Design the removable cover over a carrier's electrics, which is also the main loading surface and may have to bear all of the 4,900 N bed load. It lies between two rails 740 mm apart, their tops 50 mm above the frame that it stands on, and a clip from each rail presses on its side edge, at 1,050 mm. Lengthwise it has from 953 to 1,800 mm, measured from the frame's near end. A foam strip seals the near edge, where the frame lies 5 mm lower. Two tapped M6 lugs at the far end, 200 mm either side of the centre line and 20 mm above the frame, have their faces at 1,794 mm. Two cross ribs, welded underneath at 1,235 and 1,515 mm, support it. Rain must run off it. We need 150 a year.

The ribs cut the surface into strips about 280 mm long. Spread over 737 x 841 mm, the load is 0.0079 MPa, and a 2 mm sheet sees 0.0079 x 280² / 8 x 6 / 2² = 116 MPa. S355 leaves a reserve for crate corners, which press harder than an even load.

The sheet is laser-cut and folded down on all four sides. The 50 mm skirts stand on the frame at the sides and the far end, bring the top level with the rails and shed rain outside the opening. S355 wants a wider bend than mild steel, so the inside radius is 3 mm. The skirts stop short of each other, which leaves the corners open and lets the brake fold all four.

Two 7 mm holes in the far skirt take the M6 screws. With the skirt against the lugs, the panel ends at 1,796 mm, and a low screw head still stays within the frame.

CAD program (CadQuery, mm):

```python
"""Raised panel. It lies on its face, with the skirts up. Its origin is the middle of that face, and +y points to the far end."""

import cadquery as cq

RAIL_H = 50
SHEET_T = 2
LID_W, LID_Y, LID_RELIEF = 737, (955, 1796), 2
LID_R = 1.5 * SHEET_T  # the raised panel is of S355, which takes a wider bend than the mild steel sheet
LID_L = LID_Y[1] - LID_Y[0]
LUG_X = 200
LUG_SCREW_H = 20
SKIRT_HOLE = 7
SIDES = (-1, 1)

bend = SHEET_T + LID_R


def folded_section(plane, size):
    """Section of folded sheet: a floor of the given size over its skirts, with a skirt up at each end."""
    return (
        cq.Workplane(plane)
        .moveTo(-size / 2, RAIL_H)
        .vLineTo(bend)
        .tangentArcPoint((bend, -bend))
        .hLineTo(size / 2 - bend)
        .tangentArcPoint((bend, bend))
        .vLineTo(RAIL_H)
        .hLine(-SHEET_T)
        .vLineTo(bend)
        .tangentArcPoint((-LID_R, -LID_R))
        .hLineTo(-size / 2 + bend)
        .tangentArcPoint((-LID_R, LID_R))
        .vLineTo(RAIL_H)
        .close()
    )


panel = (
    cq.Workplane("XY")
    .box(LID_W - 2 * bend, LID_L - 2 * bend, SHEET_T, centered=(True, True, False))
    .union(folded_section("XZ", LID_W).extrude(LID_L / 2 - bend - LID_RELIEF, both=True))
    .union(folded_section("YZ", LID_L).extrude(LID_W / 2 - bend - LID_RELIEF, both=True))
)
holes = (
    cq.Workplane("XZ", origin=(0, LID_L / 2, RAIL_H - LUG_SCREW_H))
    .pushPoints([(s * LUG_X, 0) for s in SIDES])
    .circle(SKIRT_HOLE / 2)
    .extrude(2 * SHEET_T)
)

result = panel.cut(holes)
```
